This cover forms the right shoulder blade of an exhibit android and continues over the top of the shoulder. Datum: the arm's pitch axis; x outward from the body's middle, y backward, z up, in mm.
- It is carried by a plate whose rear face is at y = 38, with M3 threads 6 mm deep at x, z = 62, -14 and 68, 18.
- A crank and its cylinder eye reach 47.5 from the axis. They swing in front of it, 50° up and 50° down from the level.
- The arm's yoke begins at x = 121, under the cover's outer edge, and turns there within a radius of 44 round the axis.
- The chest frame's screw heads reach back to y = 51.
- The shoulder housing's top is at z = 32.
- The cover rises with the shoulder by 15°, about a line along y at x = 38, z = 0. The turned neck then needs the space within x = 60, above z = 70 and behind y = 25.
- It is screwed on from behind. Three a year.

A shell that wraps from the back over the shoulder, with creases like a muscle's edge, suits powder printing. I use PA12 with a 2.5 mm wall, sanded and painted silver. The 2.5 mm holds in the sections that fan out round the axis. Where the shell runs aslant to them it is thinner, square through: about 2 mm near the lower tip and 1.7 mm at the foot of the inner skirt. That still prints well, and the cover carries nothing.

The inside is cut to its neighbours. Below z = 34.5 the skirts end at y = 54, which is 3 mm behind the frame's screw heads and leaves 2.5 mm over the housing. A 49 mm radius round the axis keeps 1.5 mm from the moving eye.

The neck shapes the inner ridge. At 15° of lift the ridge swings up and inward, so I bow it outward there, away from the neck's space.

Two posts, about 9 mm thick, reach forward to the carrier plate. They are bored to 6 mm from behind, down to a 6 mm floor, so an M3 x 12 screw fills the plate's 6 mm of thread and its head stays sunk.

CAD program (CadQuery, mm):

```python
"""Shoulder blade right. It is drawn as the left one, with x outward, and then mirrored: in the result, outward is -x."""

import math
import cadquery as cq

CLEAR = {2: 2.4, 3: 3.4, 4: 4.5, 5: 5.5, 6: 6.6, 8: 9, 10: 11}  # ISO 273 clearance holes
COUNTERBORE = {3: 6, 4: 8, 5: 10, 6: 11}
WALL = 2.5  # printed covers
COLLAR = 64
COLLAR_BACK, CRANK_ROOM = 6, 49
BLADE_SCREWS = [(62, -14), (68, 18)]  # x, and z from the pitch axis
BLADE_ROWS = (  # round the pitch axis, from the lower tip over the shoulder: the feet of both skirts, outer edge, outer lobe, crease, the ridge at the neck, inner edge
    (-48, (38, 30), (98, 30), (98, 100), (84, 107), (68, 110), (52, 112), (38, 108)),
    (-22, (38, 30), (104, 30), (104, 70), (86, 79), (70, 81), (52, 84), (38, 80)),
    (5, (38, 30), (114, 30), (114, 62), (94, 73), (76, 75), (53, 79), (38, 74)),
    (35, (49, 30), (123, 30), (123, 60), (98, 77), (81, 79), (64, 83), (49, 74)),
    (65, (72, 30), (125, 30), (125, 59), (104, 75), (93, 71), (86, 73), (72, 60)),  # the ridge bows outward: in a shrug it clears the nape plate of the turned neck
    (95, (67, 30), (125, 30), (125, 54), (98, 70), (87, 64), (78, 69), (67, 56)),
    (122, (58, 30), (123, 30), (123, 53), (95, 63), (83, 59), (68, 66), (58, 56)),
    (146, (58, 30), (117, 30), (117, 52), (95, 58), (82, 56), (68, 59), (58, 53)))
BLADE = ((52, -74, 5), (30, -34), (30, 100), (130, 100), (130, 14), (102, -2, 20), (80, -50, 60))
BLADE_ROOM = (54, 34.5)  # y and z: its skirts end behind the chest frame and over the shoulder housing; CRANK_ROOM clears crank and yoke as they turn


def outline(sketch, points):
    """Draws a closed wire through corners (u, v) or (u, v, radius) on a workplane."""
    for k, (before, here, after) in enumerate(zip([points[-1], *points], points, [*points[1:], points[0]])):
        p, radius = cq.Vector(*here[:2]), here[2] if len(here) > 2 else 0
        a, b = (cq.Vector(*before[:2]) - p).normalized(), (cq.Vector(*after[:2]) - p).normalized()
        half = math.acos(max(-1, min(1, a.dot(b)))) / 2
        back = radius / math.tan(half) if radius else 0
        start = p + a * back
        sketch = sketch.lineTo(start.x, start.y) if k else sketch.moveTo(start.x, start.y)
        if radius:
            middle, end = p + (a + b).normalized() * (radius / math.sin(half) - radius), p + b * back
            sketch = sketch.threePointArc((middle.x, middle.y), (end.x, end.y))
    return sketch.close()


def blend(rows, count):
    """Rows at even steps, on curves that pass through the given ones and never overshoot them."""
    steps = [math.hypot(b[0] - a[0], max(abs(v - u) for u, v in zip(a[1:5], b[1:5]))) for a, b in zip(rows, rows[1:])]
    rates = [[(v - u) / h for u, v in zip(a, b)] for a, b, h in zip(rows, rows[1:], steps)]
    slopes = [rates[0], *([2 * p * q / (p + q) if p * q > 0 else 0 for p, q in zip(a, b)] for a, b in zip(rates, rates[1:])), rates[-1]]
    out = []
    for i in range(count):
        s, k = i * sum(steps) / (count - 1), 0
        while k < len(steps) - 1 and s > steps[k]:
            s, k = s - steps[k], k + 1
        t, h = s / steps[k], steps[k]
        out.append([(1 + 2 * t) * (1 - t) ** 2 * a + t * (1 - t) ** 2 * h * p + t * t * (3 - 2 * t) * b + t * t * (t - 1) * h * q
                    for a, b, p, q in zip(rows[k], rows[k + 1], slopes[k], slopes[k + 1])])
    return out


def inset(corners, wall):
    """The corners (u, v, radius) of an anticlockwise outline, moved inward."""
    out = []
    for before, (u, v, radius), after in zip([corners[-1], *corners], corners, [*corners[1:], corners[0]]):
        a, b = (cq.Vector(u, v) - cq.Vector(*before[:2])).normalized(), (cq.Vector(*after[:2]) - cq.Vector(u, v)).normalized()
        shift = cq.Vector(0, 0, 1).cross(a + b) * (wall / (1 + a.dot(b)))
        out.append((u + shift.x, v + shift.y, radius and max(radius - math.copysign(1, a.cross(b).z) * wall, 0.5)))
    return out


def hull(rows, radii, count, wall=0.0):
    """A creased solid through rows (angle, corner, corner, ...), or the room inside its wall. The corners run anticlockwise.
    It flows through count sections, which fan out round x, by their angle from y."""
    flat, wires = [(angle, *(size for corner in corners for size in corner)) for angle, *corners in rows], []
    for angle, *sizes in blend(flat, count):
        corners = list(zip(sizes[::2], sizes[1::2], radii))
        plane = cq.Workplane("XY").transformed(rotate=(angle, 0, 0))
        wires.append(outline(plane, inset(corners, wall)).val())
    return cq.Workplane(obj=cq.Solid.makeLoft(wires))


def rods(start, end, diameter):
    """Cylinders along y at the blade's screws."""
    return cq.Workplane("XZ", origin=(0, end, 0)).pushPoints(BLADE_SCREWS).circle(diameter / 2).extrude(end - start)


def make_shoulder_blade_left():
    seat, (back, top) = COLLAR / 2 + COLLAR_BACK, BLADE_ROOM
    within = (
        outline(cq.Workplane("XZ", origin=(0, 100, 0)), BLADE).extrude(170)
        .cut(cq.Workplane("XY").box(140, back + 90, top + 120, centered=False).translate((0, -90, -120)).edges("|X").fillet(14))
        .cut(cq.Workplane("YZ").circle(CRANK_ROOM).extrude(140))
    )
    radii = (0, 0, 0, 16, 0, 0, 0)
    room = hull(BLADE_ROWS, radii, 13, WALL).cut(rods(seat, 100, 9), clean=False)
    shell = hull(BLADE_ROWS, radii, 13).intersect(within, clean=False).cut(room, clean=False)
    return (
        shell.union(rods(seat, back + 1, 9.4))
        .cut(rods(seat, 100, CLEAR[3]))
        .cut(rods(seat + 6, 100, COUNTERBORE[3]))
    )


part = make_shoulder_blade_left()

result = part.mirror("YZ")
```
